Two arms at the front of a beach cleaner's pickup have to be held 760 mm apart, measured between their inner faces. An M8 screw comes through each arm from outside. On its way the member passes through a 16.5 mm hole in each of two side rails, 349 to 354 mm from the middle, and it also carries five collars of 16.1 mm bore, held by set screws. A sideways knock on one arm can load it end-on with about 1,050 N. It lies open to wet sand and salt. Thirty are needed a year.

The holes and collars call for a round bar of 16 mm, and bright bar comes in that size, straight and smooth enough for the collars to slide on. Only the ends need work: facing to 760 mm, a 1 mm chamfer and a thread. I choose 304 stainless because paint would be scraped off as the collars go on, and bare mild steel would rust them fast.

The risk in a long thin strut is buckling. Taken over its full 760 mm with hinged ends, a 16 mm bar holds about 10,600 N, ten times the knock, even without help from the rails. A tube would save weight but would need plugs for the threads.

The M8 threads are 15 mm deep, nearly twice their diameter, which is ample in stainless, and they leave 4 mm of wall around them.

The part in build123d (millimetres):

```python
"""Cross rod."""

from build123d import *

PLATE = 5
PITCH = {3: 0.5, 4: 0.7, 5: 0.8, 6: 1, 8: 1.25, 10: 1.5, 12: 1.75, 16: 2}
ARM_Y = 385
ROD_D = 16
ROD_THREAD = 15
CUT = Mode.SUBTRACT


def revolved(*points, mode=Mode.ADD):
    """A half section of (diameter, z) points, turned about z."""
    add(Solid.revolve(Face(Wire.make_polygon([(d / 2, 0, z) for d, z in points])), 360, Axis.Z), mode=mode)


def tapped_end(d, deep, z, way):
    """A blind tapped hole in the end at z of a turned piece, with its tap drill's point."""
    core, drilled = round(d - PITCH[d] - 0.01, 1), deep + 3 * PITCH[d]
    revolved(*[(a, z + way * b) for a, b in ((0, 0), (d, 0), (d, deep), (core, deep), (core, drilled), (0, drilled + 0.3 * core))], mode=CUT)


def bar(d, a, b):
    """Bright bar along z with chamfered ends, in the open part."""
    revolved((0, a), (d - 2, a), (d, a + 1), (d, b - 1), (d - 2, b), (0, b))


end = ARM_Y - PLATE
with BuildPart() as rod:
    bar(ROD_D, -end, end)
    for s in (-1, 1):
        tapped_end(8, ROD_THREAD, s * end, -s)

result = rod.part
```
